A welding hose runs along the outside of a robot's arm. This part guides it at one place. Datum: the arm's axis.

- Arm: round and painted, 115.1 mm across at one end of the place and 113.8 mm at the other, 50 mm further on. It must not be drilled.
- A 50 mm wide hook-and-loop strap, drawn round arm and part together, is available to hold it.
- Hose: 24 mm outside, with connectors at both ends too large to thread through. It must slide and turn freely as the arm moves, and leaves at changing angles on both sides.
- The hose may stand up to 50 mm off the arm's surface at its outermost point.
- Load: the pull of a hanging hose; the paint must not be scratched.
- Warm, dusty, some spatter.
- 300 a year.

Since the connectors can't pass through, the hose has to enter from the side. The saddle is an eye with a 32 mm bore and a 22 mm mouth facing the arm. The 24 mm hose is pushed through the mouth first; once the saddle is strapped on, the arm closes the way out. The bore leaves 4 mm all round for sliding, and it flares to 38 mm at both ends, by 8° to the axis, to ease the hose's bend. A hose that leaves at a steeper angle bends over the rim, and would chafe on a sharp one. Both rims, with the ends of the mouth, are therefore rounded to 1.5 mm, for which the 2 mm wall there has room.

Two feet, hollowed to 57.6 mm radius, straddle the arm and stop the eye from rolling sideways. The hollow is straight, so it stands up to 0.7 mm off at the arm's thinner end, which the strap draws down. The flanks run tangent from arm to eye, so the strap lies flat on them over its full 50 mm width.

Printed PA12 is tough and needs no mould, which 300 a year would hardly repay. It comes grainy from the printer, so the saddle must be vapour-smoothed to spare the paint and the hose.

CAD program (OpenSCAD, mm):

```openscad
// Upper arm saddle.

$fn = 96;

ARM_ROOT_D = 120;
ARM_WAIST_D = 108;
ARM_WAIST_Z = 455;
ARM_FLANGE_T = 11;
HOSE_D = 24;
EYE_BORE = 32;
EYE_D = 42;
EYE_MOUTH = HOSE_D - 2;
RIM_ROUND = 1.5;  // the wall at the rims is 2
ARM_BAND_Z = 217;
ARM_BAND_W = 50;

LINK_FN = 360;
RIM_STEPS = 12;
eps = 0.01;

function arm_radius(z) =
    (ARM_ROOT_D + (ARM_WAIST_D - ARM_ROOT_D) * (z - ARM_FLANGE_T) / (ARM_WAIST_Z - ARM_FLANGE_T)) / 2;

function eye_x(link_r) = link_r + EYE_D / 2;

// The rounded upper rim of an opening that is r wide at height z, its wall
// leaning outwards by lean degrees, closed above the rim back to the axis.
function rim(r, z, lean = 0) =
    let (c = r + RIM_ROUND * (1 / cos(lean) - tan(lean)))
    concat(
        [for (i = [0 : RIM_STEPS])
            let (a = lean + (90 - lean) * i / RIM_STEPS)
            [c - RIM_ROUND * cos(a), z - RIM_ROUND + RIM_ROUND * sin(a)]],
        [[c, z + eps], [0, z + eps]]
    );

// An outline of (r, z) corners, completed by its reflection below z = 0.
module half_section(upper) {
    polygon(concat(
        upper,
        [for (i = [len(upper) - 1 : -1 : 0]) [upper[i][0], -upper[i][1]]]
    ));
}

// What a strap drawn tight round the link and the hose eye encloses.
module band_outline(link_r) {
    hull() {
        circle(link_r, $fn = LINK_FN);
        translate([eye_x(link_r), 0]) circle(d = EYE_D);
    }
}

module flare(width) {
    lean = atan(3 / (width / 2 - 4));
    rotate_extrude()
        half_section(concat([[EYE_BORE / 2, 4]], rim(EYE_BORE / 2 + 3, width / 2, lean)));
}

module mouth(length, width) {
    rotate([90, 0, 90])
        linear_extrude(length)
            for (side = [0, 1])
                mirror([side, 0])
                    half_section(rim(EYE_MOUTH / 2, width / 2));
}

// The hose is pushed in through the mouth between the feet before the saddle is strapped on.
module hose_saddle(link_r, width) {
    difference() {
        linear_extrude(width, center = true)
            difference() {
                intersection() {
                    band_outline(link_r);
                    translate([0.8 * link_r, -link_r])
                        square(2 * link_r);
                }
                circle(link_r, $fn = LINK_FN);
            }
        // The hose bends over both rims and the ends of the mouth
        mouth(eye_x(link_r), width);
        translate([eye_x(link_r), 0, 0])
            flare(width);
    }
}

ARM_BAND_R = round(arm_radius(ARM_BAND_Z - ARM_BAND_W / 2) * 10) / 10;

hose_saddle(ARM_BAND_R, ARM_BAND_W);
```
